This toothed wheel drives a rubber track through its steel cores, in grit and mud. Radii are from the shaft's axis, and widths from the track's middle plane.

The cores are 60 mm apart along cords at radius 95.5. Each reaches in to radius 80, where it is 20 mm wide along the track. The pockets between them end at radius 99. Guide horns stand on both sides from 7 mm off the middle plane and reach in to radius 70.

The wheel seats on a hub with a 44 mm pilot and an 88 mm flange, whose face is 5 mm off the middle plane. The flange has four M8 threads on a 68 mm circle. Peak torque is 120 N m, in both directions. Yearly need: 1,200.

Cords at radius 95.5 measure 600 mm round, so ten teeth match the 60 mm pitch.

Grit decides the material. Wear steel of 450 HB can be laser cut to its final outline, so the teeth need no hardening afterwards. A 10 mm plate, centred on the track, seats on the hub's face and leaves 2 mm to the horns on each side.

The root circle of 80 meets the cores' inner ends, and the tips at 98 stay 1 mm short of the pockets' ends. At the root the gap is about 29 mm for a 20 mm core, which leaves room for dirt. If one tooth took all the torque at its tip, 1.22 kN would act 18 mm above a root 21 mm wide, giving 30 MPa.

The pilot hole has 0.3 mm of play. Five windows outside the hub's flange lighten the plate and leave 11 mm of rim below the teeth.

CAD program (CadQuery, mm):

```python
"""Sprocket."""

import math
import cadquery as cq

CLEAR = {3: 3.4, 4: 4.5, 5: 5.5, 6: 6.6, 8: 9, 10: 11, 12: 13.5, 16: 16.5, 20: 21}  # holes for screws
TEETH, TOOTH_TIP, TOOTH_ROOT, SPROCKET_T = 10, 98, 80, 10
FLANGE_PCD = 68
PILOT_D = 44


def level(z):
    return cq.Workplane("XY", origin=(0, 0, z))


def polar(r, angle):
    return r * math.cos(math.radians(angle)), r * math.sin(math.radians(angle))


pitch = 360 / TEETH

sprocket = (
    level(-SPROCKET_T / 2)
    .circle(TOOTH_ROOT)
    .circle(PILOT_D / 2 + 0.15)
    .polarArray(FLANGE_PCD / 2, 0, 360, 4)
    .circle(CLEAR[8] / 2)
    .extrude(SPROCKET_T)
)

tooth = (
    level(-SPROCKET_T / 2)
    .polyline([(TOOTH_ROOT - 4, -12), (TOOTH_TIP, -4), (TOOTH_TIP, 4), (TOOTH_ROOT - 4, 12)])
    .close()
    .extrude(SPROCKET_T)
    .edges("|Z")
    .edges(">X")
    .fillet(2)
)
for k in range(TEETH):  # a gap lies at the top
    sprocket = sprocket.union(tooth.rotate((0, 0, 0), (0, 0, 1), k * pitch))

window = (
    level(-SPROCKET_T / 2)
    .polyline([polar(55, -12), polar(63, -13), polar(63, 13), polar(55, 12)])
    .close()
    .offset2D(6)
    .extrude(SPROCKET_T)
)
for k in range(TEETH // 2):  # windows
    sprocket = sprocket.cut(window.rotate((0, 0, 0), (0, 0, 1), (2 * k + 0.5) * pitch))

result = sprocket
```
